Twelve separate teeth close into the stator ring of a 100 W servo motor. This is one layer of one tooth, with its share of the ring. Radii are from the motor's axis, on the tooth's centre line.

Requirements:
- The ring sits in an aluminium bore of 37.00, centred without play. That bore's wall is 0.9 at its thinnest and must stay elastic at -20 °C.
- The rotor is 21.6 across and needs 0.4 of air all round.
- Ten poles, about 0.83 T peak in the gap, up to 500 Hz.
- Each tooth is wound before the ring is closed: 52 turns of 0.315 wire over 0.15 insulation.
- Neighbouring teeth, 30° away, must locate each other.
- An insulator's peg, 1.1 across, enters each end of the stack at radius 17.2.
- Stacks are 35 long; 24 million layers a year.

At 500 Hz solid iron would heat up, so the tooth is built from 0.35 mm M270-35A, stamped and bonded with the varnish on the strip.

The tooth carries 2 x 0.83 T x 11.2 mm / 5 x sin 75° = 3.6 T mm. At 2.8 mm wide that is 1.3 T, which leaves room for the coil's own field. The slot runs from radius 12.1 to 16, and the ring behind it narrows to 1.9 mm at the joints. Because the tooth is wound while loose, the mouth between two shoes can be as narrow as 1 mm.

A round tongue of 0.9 mm on one side enters a 0.92 mm groove in the next tooth and locates it. A 1.2 mm hole takes the insulator's peg.

The closed ring measures 37.01 mm. At -20 °C the aluminium shrinks another 0.016 mm on it, 0.026 mm in all. That is a mean hoop stress of 0.026 / 37 x 69,000 = 48 MPa; the thin wall sees more, which a cold test has to confirm.

The part in CadQuery (millimetres):

```python
"""Stator lamination. One tooth with its shoe and its share of the yoke, which has a tongue and a groove. Origin: on the motor's axis; the tooth lies along x."""

import math
import cadquery as cq

FRAME = 40
HALF = FRAME / 2
SLOTS = 12
SLOT_PITCH = 360 / SLOTS
SHEET = 0.35
STATOR_D, STATOR_BORE = 37.01, 22.4  # bonded into the warmed housing; 0.01 tight centres it, and stays elastic at -20 C
TOOTH_W, SHOE_BACK, SLOT_FLOOR, SLOT_MOUTH, SLOT_R = 2.8, 12.1, 16, 1, 0.2
TONGUE_AT, TONGUE_D, TONGUE_PLAY = 17.55, 0.9, 0.02
PEG_AT = 17.2
PEG_HOLE_D = 1.2


def tan(degrees):
    return math.tan(math.radians(degrees))


def polar(radius, degrees):
    return radius * math.cos(math.radians(degrees)), radius * math.sin(math.radians(degrees))


def beside_slot(out, gap):
    """The point at out along a tooth that keeps the distance gap from the middle of the slot beside it."""
    return out, out * tan(SLOT_PITCH / 2) - gap / math.cos(math.radians(SLOT_PITCH / 2))


half = [beside_slot(STATOR_BORE / 2 - 1, SLOT_MOUTH / 2), beside_slot(SHOE_BACK, SLOT_MOUTH / 2), (SHOE_BACK, TOOTH_W / 2),
        (SLOT_FLOOR, TOOTH_W / 2), beside_slot(SLOT_FLOOR, 0), beside_slot(HALF, 0)]
tooth = (
    cq.Workplane("XY")
    .polyline([*[(x, -y) for x, y in half], *half[::-1]])
    .close()
    .extrude(SHEET)
    .edges("|Z")
    .edges(cq.selectors.BoxSelector((SHOE_BACK - 0.1, -TOOTH_W / 2 - 0.1, 0), (SLOT_FLOOR + 0.1, TOOTH_W / 2 + 0.1, SHEET)))
    .fillet(SLOT_R)
)
tongue = cq.Workplane("XY").moveTo(*polar(TONGUE_AT, SLOT_PITCH / 2)).circle(TONGUE_D / 2).extrude(SHEET)
groove = cq.Workplane("XY").moveTo(*polar(TONGUE_AT, -SLOT_PITCH / 2)).circle((TONGUE_D + TONGUE_PLAY) / 2).extrude(SHEET)
peg_hole = cq.Workplane("XY").moveTo(PEG_AT, 0).circle(PEG_HOLE_D / 2).extrude(SHEET)

lamination = (
    cq.Workplane("XY")
    .circle(STATOR_D / 2)
    .circle(STATOR_BORE / 2)
    .extrude(SHEET)
    .intersect(tooth)
    .union(tongue)
    .cut(groove)
    .cut(peg_hole)
)

result = lamination
```
